A palletizing arm needs a stand on the floor of damp bottling halls, 400 a year. Heights count from the floor, and the rest from the arm's vertical turning axis. The arm's drive rests at 645 mm on a round face with a 340 mm spigot; its eighteen M16 threads on a 260 mm circle are reached from below, and cables pass up its middle. The arm tips the stand with up to 25 kN m. At the end of its turn it pushes sideways with 135 kN, 312 mm from the axis, on a stop that slides in a trough 81 wide, 48 deep and 667 long, under a plate of 156 by 668 by 25 mm whose top lies at 649 mm. A connector box of 288 by 386 by 205 mm stands on one side of the foot and must stay within reach. Twelve M16 screws hold the plate, in two rows 120 mm apart, at 40, 120 and 240 mm to either side of its middle. The box has three M8 screws 150 mm apart, 440 mm from the axis, and a cable hanger under the drive has four in a rectangle of 360 by 44 mm. An M8 earth stud stands inside the box, 45 mm nearer the axis than its three screws and, seen from the axis, 160 mm to the right of the middle one. The drive's grease drain lies 155 mm from the axis, 100 degrees anticlockwise from the stop as seen from above. A 10 mm pin, 392 mm from the axis and opposite the stop, holds the arm at zero while its encoder is set. The floor takes M20 anchors inside a 1,250 mm square. The whole robot, 1.85 t, is lifted by this piece.

The stand must be stiff, and open enough to reach the cables and the box. I cast it in iron in sand: welding 400 frames would mean long seams and stress relief.

Four hollow legs run diagonally from a 1,080 mm foot ring to an 850 mm deck. Two opposite legs stand about a metre apart, so 25 kN m puts some 25 kN into each. That is about 3 MPa of direct stress in walls of 16 mm, and stiffness and pouring set the thickness.

Eight anchors, 490 and 290 mm from the centre lines, see at most 11 kN of pull each from that moment, whichever way the arm points. The drive sits in a milled recess 4 mm deep. Below the deck a ring is faced for its screws. The trough is deeper than the 48 mm deck has room for, so a belly with a 20 mm floor hangs under it. Four M24 threads in milled pads take lifting eyes. Only the feet, pads, seats, trough and cover's recess are milled.

CAD program (build123d, mm):

```python
"""Pedestal."""

import math
from collections import namedtuple
from build123d import *

X, Y, Z = Vector(1, 0, 0), Vector(0, 1, 0), Vector(0, 0, 1)
Eye = namedtuple("Eye", "u v r")  # a round end of an outline; its other nodes are corners (u, v, fillet)
Seat = namedtuple("Seat", "plane steps")  # coaxial milled steps (diameter, depth[, FIT]) under a plane
Drilling = namedtuple("Drilling", "at out d depth kind thread pitch", defaults=("drill", 0, 0))
Window = namedtuple("Window", "plane w h r")  # a laser-cut opening
Pocket = namedtuple("Pocket", "plane w h depth")  # a milled recess; with no depth, a milled face
Groove = namedtuple("Groove", "plane d width")  # a ring groove in a bore, under a plane
FIT = "fit"


def facing(x, y, z, out):
    """The plane of a face through a point, with its normal out of the metal."""
    return Plane((x, y, z), x_dir=Y if abs(out.X) > 0.9 else X, z_dir=out)


def polar(radius, degrees):
    return radius * math.cos(math.radians(degrees)), radius * math.sin(math.radians(degrees))


def ring(circle, count, start=None):
    return [polar(circle / 2, (180 / count if start is None else start) + 360 * k / count) for k in range(count)]


def grid(us, vs):
    return [(u, v) for u in us for v in vs]


def shifted(plane, u=0, v=0, w=0, turn=0):
    return Plane(plane.location * Pos(u, v, w) * Rot(0, 0, turn))


PITCH = {3: 0.5, 4: 0.7, 5: 0.8, 6: 1, 8: 1.25, 10: 1.5, 12: 1.75, 16: 2, 20: 2.5, 24: 3}  # ISO 261
CLEARANCE = {3: 3.4, 4: 4.5, 5: 5.5, 6: 6.6, 8: 9, 10: 11, 12: 13.5, 16: 17.5, 20: 22}  # ISO 273
COUNTERBORE = {5: 10, 6: 11, 8: 15, 10: 18, 12: 22, 16: 26}
DRAFT = math.tan(math.radians(1.2))
STOCK = 2.5  # machining allowance on castings
OVER = 8  # a seat is cleared this far above its face
LEAD_IN = 0.8
POCKET_R = 12
DRILL_POINT = 118


def drilled(plane, spots, d, depth, kind="drill"):
    return [Drilling(plane.from_local_coords(spot), plane.z_dir, d, depth, kind) for spot in spots]


def tapped(plane, spots, size, thread, pitch=None, depth=None):
    pitch = pitch or PITCH[size]
    return [Drilling(plane.from_local_coords(spot), plane.z_dir, size, depth or thread + 3 * pitch, "tap", thread, pitch) for spot in spots]


def passing(plane, spots, size, thickness, sunk=0):
    """Clearance holes through a thickness, counterbored if the heads are sunk."""
    holes = drilled(plane, spots, CLEARANCE[size], thickness + 1)
    return holes + (drilled(plane, spots, COUNTERBORE[size], sunk, "flat") if sunk else [])


def zero_hole(plane, depth):
    """A pin of 10 through this hole and its mate holds an axis at zero while its encoder is set"""
    return drilled(plane, [(0, 0)], 10, depth, "ream")


WAIST_FOOT = 645
WAIST_CARRIER = 340
WAIST_CARRIER_SCREWS = ring(260, 18)
WAIST_DRAIN = polar(155, 100)  # under the grease drain of the arm's drive
PEDESTAL_TOP, PEDESTAL_CORNER, PEDESTAL_DECK = 850, 106, (596, 644)
PEDESTAL_FOOT, PEDESTAL_OPENING, PEDESTAL_SOLE = 1080, 720, (4, 40)  # foot frame
LEG_W, LEG_WALL = 156, 16
LEG = [(470, 10, 30), (640, 10, 30), (615, 420, 120), (505, 625, 30), (265, 625, 30), (430, 330, 500)]
LEG_ROOM = [(491, -30, 14), (626, -30, 14), (599, 416, 104), (506, 590, 14), (303, 590, 14), (445, 335, 516)]
ANCHORS = grid([-490, 490], [-290, 290]) + grid([-290, 290], [-490, 490])  # for M20
PANEL_AT, HANGER_AT = facing(440, 0, PEDESTAL_SOLE[1], Z), facing(0, 0, PEDESTAL_DECK[0], -Z)
PANEL_SCREWS, HANGER_SCREWS = grid([0], [-150, 0, 150]), grid([-180, 180], [-22, 22])
PAD_TOP, DECK_PAD, PAD_OUT = WAIST_FOOT + 4, (200, 70), 378
DECK_PADS = [shifted(shifted(Plane.XY.offset(PAD_TOP), turn=turn), u, PAD_OUT) for turn in (0, 90, 180) for u in (-200, 200)]
LIFTING_HOLES = tapped(Plane.XY.offset(PAD_TOP), grid([-240, 240], [-PAD_OUT, PAD_OUT]), 24, PAD_TOP - PEDESTAL_DECK[0] + 6)
STOP_DOG_W = 80
STOP_FOOT_L = 240
STOP_PAD = (40, 40, 6)
STOP_BLOCK = (52, 20, 46)
CRUSH_L = 110
STOP_TRAVEL, STOP_DEPTH, STOP_PLAY = 77, 48, 0.5
STOP_BLOCK_Y = STOP_TRAVEL + STOP_FOOT_L / 2 + STOP_PAD[2] + CRUSH_L + STOP_BLOCK[1] / 2
STOP_COVER = (156, 668, 25)
STOP_SCREWS = grid([-60, 60], [-240, -120, -40, 40, 120, 240])
STOP_AT = facing(312, 0, PAD_TOP - STOP_COVER[2], Z)
STOP_RECESS = Pocket(STOP_AT.offset(STOP_COVER[2]), STOP_COVER[0] + 4, STOP_COVER[1] + 4, STOP_COVER[2])
STOP_TROUGH = Pocket(STOP_AT, STOP_DOG_W + 2 * STOP_PLAY, 2 * STOP_BLOCK_Y + STOP_BLOCK[1] + STOP_PLAY, STOP_DEPTH)
WAIST_ZERO_X = -392
EARTH_SPOT = (-45, -160)
EARTH_AT = shifted(PANEL_AT, *EARTH_SPOT)
PEDESTAL_UNDER = facing(0, 0, PEDESTAL_DECK[0] + STOCK, -Z)
PEDESTAL_BACK_FACE = Seat(PEDESTAL_UNDER, [(292, 0)])  # for the washers of the waist's screws
JACK_HOLES = tapped(Plane.XY.offset(PEDESTAL_SOLE[1]), grid([-200, 200], [-490, 490]) + grid([-490, 490], [-220, 220]), 10, 40)
PEDESTAL_CUTS = [
    *[Seat(facing(x, y, 0, -Z), [(96, 0)]) for x, y in ANCHORS],
    Seat(facing(0, 0, PAD_TOP, Z), [(410, 0), (WAIST_CARRIER + 0.06, 4, FIT), (200, 53)]),
    *drilled(facing(0, 0, 0, -Z), ANCHORS, 24, PEDESTAL_SOLE[1] + 1),
    *passing(PEDESTAL_UNDER, WAIST_CARRIER_SCREWS, 16, WAIST_FOOT - PEDESTAL_DECK[0]),
    *drilled(Plane.XY.offset(WAIST_FOOT), [WAIST_DRAIN], 20, 50), *zero_hole(facing(WAIST_ZERO_X, 0, PEDESTAL_DECK[1], Z), 50),
    *tapped(PANEL_AT, PANEL_SCREWS, 8, 16), *tapped(HANGER_AT, HANGER_SCREWS, 8, 16), *JACK_HOLES,
    *[Pocket(at, DECK_PAD[0] + 8, DECK_PAD[1] + 8, 0) for at in DECK_PADS], *LIFTING_HOLES,
    STOP_RECESS, STOP_TROUGH, *tapped(STOP_AT, STOP_SCREWS, 16, 35), *drilled(STOP_AT.offset(-STOP_DEPTH), grid([0], [-290, 290]), 8, 22),
    *tapped(EARTH_AT, [(0, 0)], 8, 20)]


def outline(nodes, inset=0.0):
    """A face bounded by straights and tangent arcs, through filleted corners and round eyes."""
    if sum(a[0] * b[1] - b[0] * a[1] for a, b in zip(nodes, nodes[1:] + nodes[:1])) < 0:
        nodes = nodes[::-1]
    normals = []
    for a, b in zip(nodes, nodes[1:] + nodes[:1]):
        step = (a.r if isinstance(a, Eye) else 0) - (b.r if isinstance(b, Eye) else 0)
        normals.append(math.atan2(b[1] - a[1], b[0] - a[0]) - math.acos(step / math.dist(a[:2], b[:2])))
    arcs = []
    for k, node in enumerate(nodes):
        before, centre, radius = normals[k - 1], Vector(node[:2]), node[2]
        turn = (normals[k] - before) % math.tau
        if not isinstance(node, Eye):
            turn = math.remainder(turn, math.tau)
            radius = math.copysign(radius, turn)
            centre -= Vector(polar(radius / math.cos(turn / 2), math.degrees(before + turn / 2)))
        arcs.append([centre + Vector(polar(radius - inset, math.degrees(before + turn * share))) for share in (0, 0.5, 1)])
    edges = []
    for arc, following in zip(arcs, arcs[1:] + arcs[:1]):
        edges += [Edge.make_three_point_arc(*arc), Edge.make_line(arc[2], following[0])]
    return Face(Wire(edges))


def prism(nodes, plane, w0, w1, edge=0, inset=0.0):
    """An outline on a plane, extruded from w0 to w1 along its normal, its edges rounded."""
    with BuildPart() as part:
        extrude(plane.offset(w0) * outline(nodes, inset), w1 - w0, dir=plane.z_dir)
        if edge:
            fillet([e for face in part.faces().filter_by(Axis((0, 0, 0), plane.z_dir)) for e in face.edges()], edge)
    return part.part


def boss(plane, d, height, stock=STOCK, edge=0):
    """A drafted round pad under a plane, with machining stock over it."""
    with BuildPart() as part:
        with Locations(plane.offset(-height)):
            Cone(d / 2 + DRAFT * (height + stock), d / 2, height + stock, align=(Align.CENTER, Align.CENTER, Align.MIN))
        if edge:
            fillet(part.edges().filter_by(GeomType.CIRCLE).sort_by(SortBy.RADIUS)[0], edge)
    return part.part


def drum(plane, d, w0, w1):
    return Solid.make_cylinder(d / 2, w1 - w0, plane.offset(w0))


def box_nodes(u0, u1, v0, v1, r):
    return [(u0, v0, r), (u1, v0, r), (u1, v1, r), (u0, v1, r)]


def centred(w, h, r):
    return box_nodes(-w / 2, w / 2, -h / 2, h / 2, r)


def octagon(size, corner, r):
    a, b = size / 2, size / 2 - corner
    return [(u, v, r) for u, v in ((a, b), (b, a), (-b, a), (-a, b), (-a, -b), (-b, -a), (b, -a), (a, -b))]


def revolved(points, plane=Plane.XY):
    """The solid of a closed profile (radius, height) about a plane's normal."""
    points = [p for k, p in enumerate(points) if math.dist(p, points[k - 1]) > 1e-6]
    return Solid.revolve(Face(Wire.make_polygon([plane.from_local_coords((r, 0, z)) for r, z in points])), 360,
                         Axis(plane.origin, plane.z_dir))


def tap_drill(hole):
    return round(hole.d - hole.pitch + 0.01, 1)


def removed(cut):
    """The metal that a seat, groove, pocket, hole or window takes away."""
    if isinstance(cut, Groove):
        return drum(cut.plane, cut.d, -cut.width, 0)
    if isinstance(cut, Window):
        return prism(centred(cut.w, cut.h, cut.r), cut.plane, -5, 1)
    if isinstance(cut, Pocket):
        return prism(centred(cut.w, cut.h, POCKET_R), cut.plane, -cut.depth, OVER)
    if isinstance(cut, Seat):
        points, level = [(0, OVER)], OVER
        for d, depth, *fit in cut.steps:
            mouth = min(level, 0)
            points += [(d / 2 + LEAD_IN, level), (d / 2 + LEAD_IN, mouth), (d / 2, mouth - LEAD_IN)] if fit else [(d / 2, level)]
            points.append((d / 2, level := -depth))
        return revolved(points + [(0, level)], cut.plane)
    r = (tap_drill(cut) if cut.kind == "tap" else cut.d) / 2
    point = 0 if cut.kind == "flat" else r / math.tan(math.radians(DRILL_POINT / 2))
    thread = [(cut.d / 2, -cut.thread), (r, -cut.thread)] if cut.kind == "tap" else []
    return revolved([(0, 1), (cut.d / 2, 1), *thread, (r, -cut.depth), (0, -cut.depth - point)], Plane(cut.at, z_dir=cut.out))


def machine(cuts):
    """Takes the seats and holes out of the part that is being built."""
    if cuts:
        add([removed(cut) for cut in cuts], mode=Mode.SUBTRACT)


def pedestal_casting():
    with BuildPart() as part:
        add(prism(octagon(PEDESTAL_FOOT, 110, 30), Plane.XY, *PEDESTAL_SOLE, 5))
        add(prism(octagon(PEDESTAL_OPENING, 120, 60), Plane.XY, 0, 50), mode=Mode.SUBTRACT)
        add(prism(octagon(PEDESTAL_TOP, PEDESTAL_CORNER, 16), Plane.XY, *PEDESTAL_DECK, 5))
        leg = prism(LEG, Plane.XZ, -LEG_W / 2, LEG_W / 2, 24)
        room = prism(LEG_ROOM, Plane.XZ, LEG_WALL - LEG_W / 2, LEG_W / 2 - LEG_WALL, 10)
        core_hole = drum(facing(300, 0, 470, X), 70, 0, 120)
        with PolarLocations(0, 4, 45):
            add(leg)
            add(room, mode=Mode.SUBTRACT)
            add(core_hole, mode=Mode.SUBTRACT)
        add([boss(facing(x, y, 0, -Z), 84, 8) for x, y in ANCHORS])
        add(boss(facing(0, 0, PAD_TOP, Z), 400, 10))
        for at in DECK_PADS:
            extrude(at.offset(-6) * outline(centred(*DECK_PAD, 10)), 6 + STOCK, taper=2)
        # the waist stop: a belly under the deck, the cover's recess and the trough
        add(prism(centred(STOP_RECESS.w + 36, STOP_RECESS.h + 24, 40), STOP_AT, -STOP_DEPTH - 20, -10, 10))
        for cut in (STOP_RECESS, STOP_TROUGH):
            extrude(cut.plane.offset(STOCK + 1) * outline(centred(cut.w, cut.h, POCKET_R), STOCK), cut.depth + 1, -Z, taper=1.2,
                    mode=Mode.SUBTRACT)
    return part.part


casting = pedestal_casting()
cuts = [*PEDESTAL_CUTS, PEDESTAL_BACK_FACE]

with BuildPart() as part:
    add(casting)
    machine(cuts)

result = part.part
```
